Design the strut that stiffens the corner between a column and the beam on top of it, in the steel frame of a drum-handling gantry. It runs between two mild-steel end plates at right angles, one upright and one level. Take as datum the line where the planes of their inner faces meet: the centre of each plate lies 895 mm from it. The plates are 255 mm long in the plane of the corner, 115 mm wide and 8 mm thick, with M10 bolts on 224 x 60 mm.

The worst case is a push of 15 kN along the strut, when the gantry hits its end stops with its load overhead. It stands indoors, in a dry hall. We build 200 a year.

Equal legs of 895 mm put the strut at 45 degrees, 895 x 1.414 = 1,266 mm long on its centreline. Square S235 tube suits it: two mitre cuts finish the piece, and the flat ends weld straight to the plates.

The plate settles the width. A 100 mm tube leaves 7.5 mm on each side of the 115 mm plate for a fillet weld. Cut at 45 degrees, its foot is 141 mm long, so the bolt centres stay 112 - 71 = 41 mm beyond it.

A 3 mm wall is plenty. The section has 1,140 mm², so 15 kN gives 13 MPa, and buckling is far off at over 2,000 kN. The two cuts lean towards each other, which makes the outer side 1,366 mm long and the inner one 1,166 mm.

The model, in FreeCAD:

```python
"""Knee brace, drawn along z. The origin is the centre of its foot on the upright plate, not the datum line; +x is the outer side, away from the corner."""

import FreeCAD as App
import Part
from FreeCAD import Vector
from math import sqrt

BRACE_WALL = 3
BRACE = 100
BRACE_R = 6
BRACE_LEG = 895


def rounded_bar(size, radius, length):
    bar = Part.makeBox(size, size, length, Vector(-size / 2, -size / 2, -BRACE))
    return bar.makeFillet(radius, [e for e in bar.Edges if e.BoundBox.ZLength > 1])


def brace(leg):
    length = leg * sqrt(2)
    outer = rounded_bar(BRACE, BRACE_R, length + 2 * BRACE)
    inner = rounded_bar(BRACE - 2 * BRACE_WALL, BRACE_R - BRACE_WALL, length + 2 * BRACE)
    tube = outer.cut(inner)

    # side view with both ends mitred at 45 degrees
    outline = Part.makePolygon([
        Vector(-BRACE, -BRACE, BRACE),
        Vector(BRACE, -BRACE, -BRACE),
        Vector(BRACE, -BRACE, length + BRACE),
        Vector(-BRACE, -BRACE, length - BRACE),
        Vector(-BRACE, -BRACE, BRACE),
    ])
    mitred = Part.Face(outline).extrude(Vector(0, 2 * BRACE, 0))
    return tube.common(mitred)


def make_knee_brace():
    return brace(BRACE_LEG)


result = make_knee_brace()
Part.show(result)
```
